A labeling machine has a cross slide that runs on two round rods above a base plate. At each end of the plate, one piece holds both rod ends; this is that piece. Datum: the plate's top, its end edge and its centreline.

- Plate: 220 mm wide, 12 mm thick, with M6 threads at ±45 mm, 7.5 mm in from the end edge.
- Rods: Ø20, axes at ±75 mm and 26 mm above the plate. Their end faces stand 12 mm in from the edge and have M8 threads.
- The sliding plate passes over with its underside 47 mm above the base plate.
- Each rod end bears down with up to 320 N or lifts with 100 N. Sideways, the piece takes up to 310 N.
- The rods must lie parallel without fitting by hand.
- 200 a year, dry hall.

Both rod seats belong in one piece, because their spacing and height then come from one set-up on the mill. That makes the rods parallel without adjustment. The material is 6061-T6, anodised.

The thickness is a sum: a 3 mm seat for the rod, 4 mm of web and an 8 mm counterbore for the M8 screw that pulls the rod in, together 15 mm. The same 15 mm leaves 2 mm on each side of the 11 mm counterbores for the M6 screws, which run down through the bar into the base plate.

At 220 × 46 mm the bar matches the plate's width and stays 1 mm under the sliding plate. Its upper corners are chamfered by 6 mm.

Strength doesn't decide anything. The downward load goes straight through the bar into the plate, and the 100 N of lift acts only 30 mm outside the nearest screw.

The model, in FreeCAD:

```python
"""End bar. The origin is on the plate's top and centreline, 7.5 mm in from its end edge; -y points out over that edge."""

import FreeCAD as App
import Part
from FreeCAD import Vector

FRONT = Vector(0, -1, 0)
BACK = Vector(0, 1, 0)
UP = Vector(0, 0, 1)
SIDES = (-1, 1)
CLEAR = {3: 3.4, 4: 4.5, 5: 5.5, 6: 6.6, 8: 9}
SINK = {3: (6.5, 3.5), 4: (8, 4.5), 5: (9.5, 5.5), 6: (11, 6.5), 8: (15, 8)}  # counterbore, depth
LEAD_IN = 0.5
BASE_W = 220
BAR_T = 15
BAR_H = 46
BAR_SCREW_X = 45
ROD_D = 20
ROD_X = 75
ROD_RISE = 26
ROD_SEAT = 3


def drill(shape, points, way, d, depth):
    return shape.cut([Part.makeCylinder(d / 2, depth, p, -way) for p in points])


def countersink(shape, points, way, d, wide):
    return shape.cut([Part.makeCone(wide / 2, d / 2, (wide - d) / 2, p, -way) for p in points])


def seat(shape, points, way, d, depth):
    """A bore with a lead-in."""
    shape = drill(shape, points, way, d, depth)
    return countersink(shape, points, way, d, d + 2 * LEAD_IN)


def clear(shape, points, way, m, depth, sunk=False):
    shape = drill(shape, points, way, CLEAR[m], depth)
    if sunk:
        shape = drill(shape, points, way, *SINK[m])
    return shape


face = Part.Face(Part.makePolygon([
    Vector(-BASE_W / 2, -BAR_T / 2, 0),
    Vector(BASE_W / 2, -BAR_T / 2, 0),
    Vector(BASE_W / 2, -BAR_T / 2, BAR_H - 6),
    Vector(BASE_W / 2 - 6, -BAR_T / 2, BAR_H),
    Vector(-BASE_W / 2 + 6, -BAR_T / 2, BAR_H),
    Vector(-BASE_W / 2, -BAR_T / 2, BAR_H - 6),
    Vector(-BASE_W / 2, -BAR_T / 2, 0),
]))
bar = face.extrude(Vector(0, BAR_T, 0))
bar = clear(bar, [Vector(s * ROD_X, -BAR_T / 2, ROD_RISE) for s in SIDES], FRONT, 8, BAR_T, sunk=True)
bar = seat(bar, [Vector(s * ROD_X, BAR_T / 2, ROD_RISE) for s in SIDES], BACK, ROD_D, ROD_SEAT)
bar = clear(bar, [Vector(s * BAR_SCREW_X, 0, BAR_H) for s in SIDES], UP, 6, BAR_H, sunk=True)

result = bar
Part.show(result)
```
